A drone's plastic propeller blades fold by hand and swing out again when the rotor spins. Each needs a smooth pivot that keeps the blade off the screw's thread and lets the screw be drawn fully tight. Heights are from the hub bar's top face.

- Screw: M6, upright, from a strap above into the hub bar, whose end is 16 mm wide.
- On the pivot, from below: the blade's eye (bore 10 mm, 10 mm thick), a washer (bore 10.2 mm, 1 mm thick) and a wave spring that works at 0.8 mm height.
- The eye must not rub on the hub bar.
- Swing: 96 degrees one way, 154 the other.
- Pull from the blade: 2.1 kN sideways at full speed.
- Wet with spray, and never greased.
- Yearly need: 1,440.

The screw has to clamp something solid, or it would either pinch the blade or stay loose. So this is a rigid distance piece: hub bar and strap close on its two ends, and the blade turns freely between them.

Its length follows from the stack. A 1.6 mm flange keeps the eye off the hub bar; with 10 mm of eye, 1 mm of washer and 0.8 mm of spring that makes 13.4 mm, which also sets the spring's squeeze.

The body is 9.8 mm, with 0.2 mm of play in the eye. It bears 2,100 / (9.8 x 10) = 21 MPa. The bore is 6.1 mm, close on the screw, and leaves a wall of 1.85 mm. The flange is 16 mm across, as wide as the hub's end.

I turn it from 7075 bar and anodise it, for a hard dry surface under the plastic.

CAD program (FreeCAD, mm):

```python
"""Blade sleeve. The blade swings on it. The screw clamps it between hub and strap, so that the screw isn't bent, and its length sets the spring's squeeze."""

import FreeCAD as App
import Part
from FreeCAD import Vector

STRAP_HOLE = 6.1
ROOT_T = 10
ROOT_HOLE = 10
ROOT_PLAY = 0.2
BLADE_FLANGE, BLADE_WASHER, BLADE_SPRING = (16, 1.6), (16, 10.2, 1), (16, 10.2, 0.2, 0.8)
BLADE_SLEEVE_L = BLADE_FLANGE[1] + ROOT_T + BLADE_WASHER[2] + BLADE_SPRING[3]


def turned(*points):
    """The half section of a round piece, from (diameter, z) corners."""
    corners = [Vector(d / 2, 0, z) for d, z in points]
    return Part.Face(Part.makePolygon(corners + corners[:1]))


(flange, lip), d = BLADE_FLANGE, ROOT_HOLE - ROOT_PLAY
section = turned((STRAP_HOLE, 0), (flange, 0), (flange, lip), (d, lip), (d, BLADE_SLEEVE_L - 0.3), (d - 0.6, BLADE_SLEEVE_L), (STRAP_HOLE, BLADE_SLEEVE_L))
pivot = section.revolve(Vector(0, 0, 0), Vector(0, 0, 1), 360)

result = pivot
Part.show(result)
```
